Where a wheel axle leaves the dry body of a sewer crawler, one part has to hold its outer bush and both its seals in the stainless side plate. Measured outward from the plate's inner face, the plate has a 21.7 mm recess 0.8 mm deep, a 19.6 mm gland down to 1.55 mm for a 17 x 1 mm O-ring, then a 17 mm H7 bore, and a flat outer face at 3.25 mm; the turning wheel leaves a cavity 17.8 mm across with its floor at 10.2 mm. The axle is 7.97 mm, the bush 8 x 10 x 4 mm with a 15 x 1 mm flange that must stand 0.2 mm proud inside, and the seals are an 8 x 14 x 3 mm lip seal toward the water and a 1.78 mm X-ring behind it. It sees 1 bar from either side and 140 N from the wheel, and 800 are needed a year.

Everything here is round and concentric, so it is turned from 303 stainless, which cuts well and matches the plate.

The body is 17.04 mm, a press fit of 0.04 mm, and goes in from inside until its 21.5 mm flange shuts the O-ring's gland. Water pressure and the O-ring push it inward, so a groove of 16.2 x 1.1 mm takes a circlip against the plate's outer face as a second hold.

From inside come the bush seat of 10 mm and the X-ring groove of 11.1 x 2 mm. Against the 7.97 mm axle that groove leaves 1.565 mm, a squeeze of 12%. The groove begins where the bush ends. A shoulder 0.8 mm thick, bored 8.3 mm, follows and backs both seals. The lip seal's seat opens toward the wheel, so a worn lip can be reached from outside. At 9.7 mm long and 16.9 mm across its nose, it clears the turning wheel by about 0.5 mm all round.

CAD program (CadQuery, mm):

```python
"""Bearing carrier. X-ring and bush go in from the flange's side, the lip seal from the wheel's."""

import cadquery as cq

LEAD_IN = 0.3
BUSH_D, BUSH_L, BUSH_FLANGE_D, BUSH_FLANGE_T = 10, 4, 15, 1  # takes the wheel's load, and the thrust from the axle gear's face
BUSH_PROUD = 0.2
BUSH_RECESS_D, BUSH_RECESS_DEPTH = BUSH_FLANGE_D + 0.3, BUSH_FLANGE_T - BUSH_PROUD
SEAL_D = 14
SEAL_W = 3
X_GROOVE_D, X_GROOVE_W, X_GROOVE_Z = 11.1, 2, BUSH_L - BUSH_PROUD  # it begins where the bush ends
SHOULDER_D, SHOULDER_T = 8.3, 0.8  # stands between the two seals and backs both
SEAL_Z, SEAL_SEAT_DEPTH = X_GROOVE_Z + X_GROOVE_W + SHOULDER_T, SEAL_W + 0.1
CARRIER_D, CARRIER_PRESS, CARRIER_NOSE_D, CARRIER_L = 17, 0.04, 16.9, SEAL_Z + SEAL_SEAT_DEPTH
CARRIER_FLANGE_D = 21.5
CARRIER_FLANGE_T = 0.8
CLIP_T = 1
CLIP_GROOVE_D, CLIP_GROOVE_W = 16.2, 1.1
CLIP_SEAT_Z = 3.25
CLIP_GROOVE_Z = CLIP_SEAT_Z - (CLIP_GROOVE_W - CLIP_T) / 2


def lead_in(diameter, size=LEAD_IN):
    """A 45 degree chamfer at the mouth of a bore, to be cut upwards from the origin."""
    return cq.Workplane(obj=cq.Solid.makeCone(diameter / 2 + size, diameter / 2 - 3 * size, 4 * size))


clip_groove = (
    cq.Workplane("XY", origin=(0, 0, CLIP_GROOVE_Z))
    .circle(CARRIER_FLANGE_D / 2)
    .circle(CLIP_GROOVE_D / 2)
    .extrude(CLIP_GROOVE_W)
)
x_groove = cq.Workplane("XY", origin=(0, 0, X_GROOVE_Z)).circle(X_GROOVE_D / 2).extrude(X_GROOVE_W)
bush_bore = cq.Workplane("XY").circle(BUSH_D / 2).extrude(X_GROOVE_Z)
bush_recess = cq.Workplane("XY").circle(BUSH_RECESS_D / 2).extrude(BUSH_RECESS_DEPTH)

carrier = (
    cq.Workplane("XY")
    .circle(CARRIER_NOSE_D / 2)
    .extrude(CARRIER_L)
    .union(cq.Workplane("XY").circle((CARRIER_D + CARRIER_PRESS) / 2).extrude(CLIP_GROOVE_Z))
    .union(cq.Workplane("XY").circle(CARRIER_FLANGE_D / 2).extrude(CARRIER_FLANGE_T))
    .faces(">Z")
    .workplane()
    .cboreHole(SHOULDER_D, SEAL_D, SEAL_SEAT_DEPTH)
    .faces(">Z")
    .edges()
    .chamfer(LEAD_IN)
    .cut(clip_groove)
    .cut(x_groove)
    .cut(bush_bore)
    .cut(bush_recess)
    .cut(lead_in(BUSH_D).translate((0, 0, BUSH_RECESS_DEPTH)))
)

result = carrier
```
